The front axle of a 2-tonne floor jack carries two free-turning wheels and ties the two side plates of the frame together at the nose.

- Side plates: 7.94 mm thick, inner faces 144.12 mm apart, each with a 20 mm hole for the axle.
- Wheels: 20 mm bore, hub 41 mm long, starting 1 mm outside each plate. A 2 mm support washer goes outside each hub.
- Wheels need about 0.3 mm of end play beyond the hub and must come off for service.
- Load: up to 9.4 kN on each wheel, acting 24.5 mm outside the plate's outer face. The proof load is 1.5 times that. A load at the saddle's side can put 12 kN on one wheel.
- The axle does not turn. It must keep the plates at their distance while the frame is welded.
- Workshop floor, with oil and grit.
- 2,000 a year.

The plate's outer face is the critical section. There the moment is 9.4 kN × 24.5 mm = 230 N·m, which puts 300 MPa into a 19.85 mm journal and 450 MPa at proof load. 12 kN on one wheel gives 383 MPa. The axle is 16MnCr5 bar left soft, so that it can be welded to both plates, and it must be ordered to a yield of 470 MPa.

The 20.637 mm stock stays full size for 144.12 mm in the middle. Each end is turned to 19.85 mm, which passes through the plate and leaves 0.15 mm of play in the wheel. The small shoulders between the two diameters set the plates' distance in the welding jig.

A standard 20 mm circlip holds each wheel. Its groove starts 124.3 mm from the middle: 81 to the hub, 41 of hub, 0.3 of play and 2 of washer. The bar ends 4.5 mm further out, 257.6 mm overall, with chamfered ends.

The model, in OpenSCAD:

```openscad
// Front axle.

$fn = 96;

SIDE = 7.94;
PLAY = 0.15;
// shaft diameter, [groove diameter, groove width, clip thickness]
CLIPS = [
    [10, [9.6, 1.1, 1.0]],
    [16, [15.2, 1.1, 1.0]],
    [20, [19, 1.3, 1.2]],
    [25, [23.9, 1.3, 1.2]]
];
HALF = 80;
INNER = HALF - SIDE;
WHEEL_HUB = 41;
AXLE_D = 20;
AXLE_BAR = 20.637;
WHEEL_Y = HALF + 1;
WASHER_T = 2;
AXLE_CLIP = WHEEL_Y + WHEEL_HUB + 0.3 + WASHER_T;
eps = 0.01;

function clip_size(d) = [for (c = CLIPS) if (c[0] == d) c[1]][0];

module rod(d, length, edge = 1) {
    hull() {
        cylinder(d = d, h = length - 2 * edge, center = true);
        cylinder(d = d - 2 * edge, h = length, center = true);
    }
}

// The groove whose inner flank lies at z = at.
module clip_groove(d, at) {
    inside = clip_size(d)[0];
    width = clip_size(d)[1];
    translate([0, 0, at])
        difference() {
            cylinder(d = d + 1, h = width);
            translate([0, 0, -eps])
                cylinder(d = inside, h = width + 2 * eps);
        }
}

// A pin with a circlip groove at each end.
module make_shaft(d, clip, past = 4.5, play = PLAY) {
    difference() {
        rod(d - play, 2 * (clip + past));
        for (end = [0, 1])
            mirror([0, 0, end])
                clip_groove(d, clip);
    }
}

module bar() {
    cylinder(d = AXLE_BAR, h = 2 * INNER, center = true);
}

union() {
    make_shaft(AXLE_D, AXLE_CLIP);
    bar();
}
```
